The front door of a granulator is lifted 25 mm before it swings open. When it is let down again, two latches on its free edge must drop over fixed keepers and hold it shut. Design the latch (300 a year).

Datum: the top front edge of the keeper, with the door shut and down.
- The keeper is a steel plate 10 thick from front to rear, 24 high and 22 wide.
- The latch sits on the rear face of the door's upright steel tube, which is 20 wide and lies 6 in front of the datum.
- Down, it must hold the keeper at least 15 deep with little rattle. Lifted, it must pass over it.
- A door pushed shut while still lifted must stop where the latch can drop.
- The hinge carries the door's weight; the latch must not.
- Someone may heave at the handle of the shut door: 600 N, all on one latch.

The latch is a downward hook of 5 mm S235 plate, laser-cut and welded by its long root to the door's tube.

Its slot is 11 wide for the 10 mm keeper, so the door has 0.5 of play each way. The nose reaches 18 below the keeper's top. With the door lifted 25 it passes 7 above. A ramp on the nose, 4 mm over 9 of height, catches a door that isn't quite home and draws it in as it drops.

The root runs 43 below the keeper's top. Even with the door lifted, 18 of that still faces the keeper, so the door stops against it in the right place to be let down.

The slot ends 4 above the keeper, which leaves the door's weight on its hinge.

Heaving at the door bends the crown over the slot. 600 N at 20 mm is 12 N·m; on a section 5 x 14 that gives 74 MPa, plus 9 from the direct pull.

CAD program (CadQuery, mm):

```python
"""Door latch."""

import cadquery as cq

PLATE = 5
DOOR_LIFT = 25
DOOR_KEEPER = (22, 10, 24)
LATCH_ROOT = 6
LATCH_BITE = 18
LATCH_PLAY = 0.5


def flat(points, thick):
    """A flat piece with its outline in (y, z), through corners (u, v) or (u, v, radius)."""
    part = cq.Workplane("YZ").polyline([p[:2] for p in points]).close().extrude(thick)
    for u, v, radius in (p for p in points if len(p) == 3):
        part = part.edges(cq.selectors.NearestToPointSelector((thick / 2, u, v))).fillet(radius)
    return part


near, far, crown = -LATCH_PLAY, DOOR_KEEPER[1] + LATCH_PLAY, 18
foot = -DOOR_LIFT - LATCH_BITE

result = flat([(-LATCH_ROOT, foot), (near, foot, 2), (near, 4, 2), (far, 4, 2), (far, -LATCH_BITE / 2), (far + 4, -LATCH_BITE, 2),
               (far + 13, -LATCH_BITE, 4), (far + 13, crown, 8), (-LATCH_ROOT, crown)], PLATE)
```
